- The removable roof over a robot's electronics, which also carries a liquid atomizer: 22 kg full, 216 N.
- Datum: the drive axle's middle, x to the side, y to the rear.
- It lies on a sheet-metal rim, 356 mm wide outside with 5 mm corners, front face at y = -158. A fixed plate begins at y = 180.5.
- Foam tape along the inside of the rim seals its sides and front. A channel under its rear edge props it, and holds a foam strip, 10 mm wide and centred at y = 180, that closes the gap to the fixed plate from below.
- Five M4 posts end level with the rim, at (±160, ±148) and (0, -148).
- The atomizer's feet go over four M5 standoffs at (±118, -92) and (±118, 144). They press into 7.1 mm holes.
- A 20 mm drain pipe passes at (-90, 111), in a sealing grommet for a 26 mm hole.
- The atomizer's underside is 8 mm above the rim.
- Disinfectant drips on it; none may get through.
- 1,000 a year.

Every hole in this roof must be closed by what sits in it. It has only five screw holes, four for standoffs and the grommet's.

Stiffness sets the thickness. Each side's two feet bring 108 N, 60 mm in from the rim. Taken as a beam across the full width, a 3 mm plate sags 0.6 mm in the middle, and a 2 mm one 2.1 mm. So it is 3 mm S235, laser cut, which also takes M4 countersunk heads. These lie flush, so drips and a cloth pass over them.

The plate measures 355 × 337 mm with 4.5 mm corners. It stays 0.5 mm inside the rim at the sides and front, and 1 mm from the fixed plate, so that it lifts out after powder coating. The cut outline is broken by 0.3 mm, because hands hold it there.

The model, in build123d:

```python
"""Top plate. It carries the atomizer, and is the roof over battery and computers: a screw or a grommet closes each of its holes.
x and y start at the drive axle's middle, z at the plate's underside, which lies on the rim."""

from build123d import *

SHEET = 2
PLATE = 3
EDGE_BREAK = 0.3  # on the cut edges of sheet pieces that are too large to tumble
PLAY = 0.5  # between coated sheet pieces, and round what goes through them


def grid(dx, dy, x=0, y=0):
    return [(x + i * dx, y + j * dy) for j in (-1, 1) for i in (-1, 1)]


def shifted(spots, x=0, y=0):
    return [(u + x, v + y) for u, v in spots]


WIDTH = 360
SIDE = WIDTH / 2
PILLAR_X, PILLAR_Y = 160, 148
PILLARS = [*grid(PILLAR_X, PILLAR_Y), (0, -PILLAR_Y)]
PLINTH_SIDE = SIDE - SHEET
PLINTH_FRONT = -158
PLINTH_R = 3
TOP_SEAM = 180  # the top plate lifts off in front of it
DRAIN_GROMMET = 26
COUNTERSINK, COUNTERSUNK_HOLE = 9, 4.8  # ISO 10642 M4
PIPE_Y = 26
FEET = grid(118, 118)
FOOT_STANDOFF = (7.1, 5, 12)
OVERFLOW_AT = (-90, 85)
DRAIN_AT = (OVERFLOW_AT[0], OVERFLOW_AT[1] + PIPE_Y)


def holes(spots, d, plane=Plane.XY, depth=None):
    """Holes square to plane in the part being built: through all, or depth to each side of it."""
    with Locations(plane), Locations(*spots):
        Hole(d / 2, depth)


def break_edges(sheet, t):
    """Brushing breaks the outline and the openings on both faces; round holes are covered by their fasteners."""
    cut = sheet.faces().filter_by(lambda face: 2 * face.area < t * sum(edge.length for edge in face.edges()))
    chamfer((cut.edges() & (sheet.faces() - cut).edges()).filter_by(lambda edge: not edge.is_closed), EDGE_BREAK)


def level(z, down=False):
    """The plane at height z, with x and y kept; facing down, y is reversed."""
    return Plane((0, 0, z), (1, 0, 0), (0, 0, -1 if down else 1))


def oblong(size, r=0, spots=((0, 0),), plane=Plane.XY):
    with BuildSketch(plane) as sketch:
        with Locations(*spots):
            if 2 * r == min(size[:2]):
                SlotOverall(max(size[:2]), 2 * r, rotation=90 * (size[1] > size[0]))
            elif r:
                RectangleRounded(*size[:2], r)
            else:
                Rectangle(*size[:2])
    return sketch.sketch


def plinth_top(front, rear):
    return oblong((2 * (PLINTH_SIDE - PLAY), rear - front - 2 * PLAY), PLINTH_R + 1.5, [(0, (front + rear) / 2)])


brushed = True

with BuildPart() as plate:
    extrude(plinth_top(PLINTH_FRONT, TOP_SEAM), PLATE)
    with Locations(level(PLATE)), Locations(*PILLARS):
        CounterSinkHole(COUNTERSUNK_HOLE / 2, COUNTERSINK / 2, counter_sink_angle=90)
    holes(shifted(FEET, 0, PIPE_Y), FOOT_STANDOFF[0])
    holes([DRAIN_AT], DRAIN_GROMMET)
    if brushed:
        break_edges(plate, PLATE)

result = plate.part
```
